Design the piston for a double-acting cylinder of 100 mm bore, 300 a year. Datum: the inner face of the cylinder's closed end.

- Pressure: 350 bar on either side.
- The room from the datum to the gland is 247 mm, and the stroke must be at least 182 mm.
- An oil hole of 14 mm enters through the barrel's wall 15 mm from the datum. It must feed the cylinder even when the piston rests on the end face.
- The piston is the end stop when the cylinder is in, with 192 kN behind it.
- Rod end: M36 x 2 thread, 28 mm long, then a 38 mm seat up to a shoulder 58 mm from the tip. The rod's tip must not strike the end face.
- The joint must not leak or work loose, and must come apart for new seals.

Length comes first: 247 less 182 leaves 65 mm. The piston takes 60 mm, for a stroke of 187 mm.

Its first 20 mm is a nose of 85 mm. At the end of the stroke the oil hole opens into the ring-shaped space round the nose, so the piston can always start again. The nose lands flat with 192,000 / 4,560 mm² = 42 MPa, and the rod's tip stays 2 mm inside it.

It is turned from C45 bar. The 98 mm body has an 80 mm groove for a compact seal, with a guide-ring seat at each side to keep steel off the bore.

The rod screws in until its shoulder meets the back face, which takes the push. Inside, a groove holds an O-ring with a back-up ring at each side, since pressure comes from both. A radial M6 screw locks the thread, and two 8 mm holes in the nose take a pin spanner.

The model, in build123d:

```python
"""Piston. The whole face of its nose, at z = 0, lands on the inner face of the closed end when the cylinder is fully in."""

import math
from build123d import *

LEAD = 1  # lead-in chamfer
BORE = 100
PISTON_D = 98
ROD_SUNK = 2
PISTON_L = 60
PISTON_NOSE = 20
NOSE_D = 85
PISTON_SEAL, PISTON_GUIDE = (80, 22.4), (94, 6.35)  # groove and guide-ring seats of a compact seal 100 x 80 x 22.4
ROD_THREAD = 36
ROD_THREAD_L = 28
ROD_SEAT_D = 38
CORD_GROOVE = (2.4, 4)
BACK_UP_T = 1.4
SPANNER_D = 8
SPANNER_DEEP = 8
PISTON_SPANNER_R = 30
PISTON_SCREW = (6, 12)
BOTTOM = (Align.CENTER, Align.CENTER, Align.MIN)


def tan(angle):
    return math.tan(math.radians(angle))


PISTON_SEAL_Z = (PISTON_L + PISTON_NOSE - PISTON_SEAL[1]) / 2
PISTON_CORD_Z, PISTON_SCREW_Z = PISTON_L - 11, PISTON_NOSE / 2
PISTON_THREAD_L = ROD_SUNK + ROD_THREAD_L + 3
PISTON_GROOVE = (PISTON_CORD_Z - CORD_GROOVE[1] / 2 - BACK_UP_T, CORD_GROOVE[1] + 2 * BACK_UP_T)  # start and width, with a back-up ring on each side


def half_section(*points):
    """The (diameter, height) outline of a round piece, to be revolved about Z."""
    with BuildSketch(Plane.XZ) as sketch:
        with BuildLine():
            Polyline(*[(d / 2, z) for d, z in points], close=True)
        make_face()
    return sketch.sketch


def ring_section(bore, d, height, z=0):
    return half_section((bore, z), (d, z), (d, z + height), (bore, z + height))


def blind_hole(*steps, point=140):
    """A drilled hole down from z = 0, (diameter, depth) step by step, that ends in the drill's point."""
    points, z = [(0, 0)], 0
    for d, depth in steps:
        points += [(d, -z), (d, -depth)]
        z = depth
    with BuildPart() as hole:
        revolve(half_section(*points, (0, -z - steps[-1][0] / 2 / tan(point / 2))), Axis.Z)
    return hole.part


def facing(at, way, x=None):
    """The place at a point whose Z points that way."""
    return Plane(origin=at, x_dir=x, z_dir=way).location


d, thread, (seat_d, guide) = PISTON_D, PISTON_THREAD_L, PISTON_GUIDE
with BuildPart() as piston:
    revolve(half_section((ROD_THREAD, 0), (NOSE_D, 0), (NOSE_D, PISTON_NOSE), (d - LEAD, PISTON_NOSE), (d, PISTON_NOSE + LEAD / 2), (d, PISTON_L - LEAD / 2), (d - LEAD, PISTON_L),
                         (ROD_SEAT_D + 2 * LEAD, PISTON_L), (ROD_SEAT_D, PISTON_L - LEAD), (ROD_SEAT_D, thread), (ROD_THREAD, thread)), Axis.Z)
    revolve(ring_section(seat_d, BORE, PISTON_SEAL[1] + 2 * guide, PISTON_SEAL_Z - guide), Axis.Z, mode=Mode.SUBTRACT)
    revolve(ring_section(PISTON_SEAL[0], BORE, PISTON_SEAL[1], PISTON_SEAL_Z), Axis.Z, mode=Mode.SUBTRACT)
    revolve(ring_section(0, ROD_SEAT_D + 2 * CORD_GROOVE[0], PISTON_GROOVE[1], PISTON_GROOVE[0]), Axis.Z, mode=Mode.SUBTRACT)
    with Locations(facing((0, 0, PISTON_SCREW_Z), (1, 0, 0))):
        Cylinder(PISTON_SCREW[0] / 2, BORE, align=BOTTOM, mode=Mode.SUBTRACT)
    with Locations(*[facing((0, s * PISTON_SPANNER_R, 0), (0, 0, -1)) for s in (1, -1)]):
        add(blind_hole((SPANNER_D, SPANNER_DEEP)), mode=Mode.SUBTRACT)

result = piston.part
```
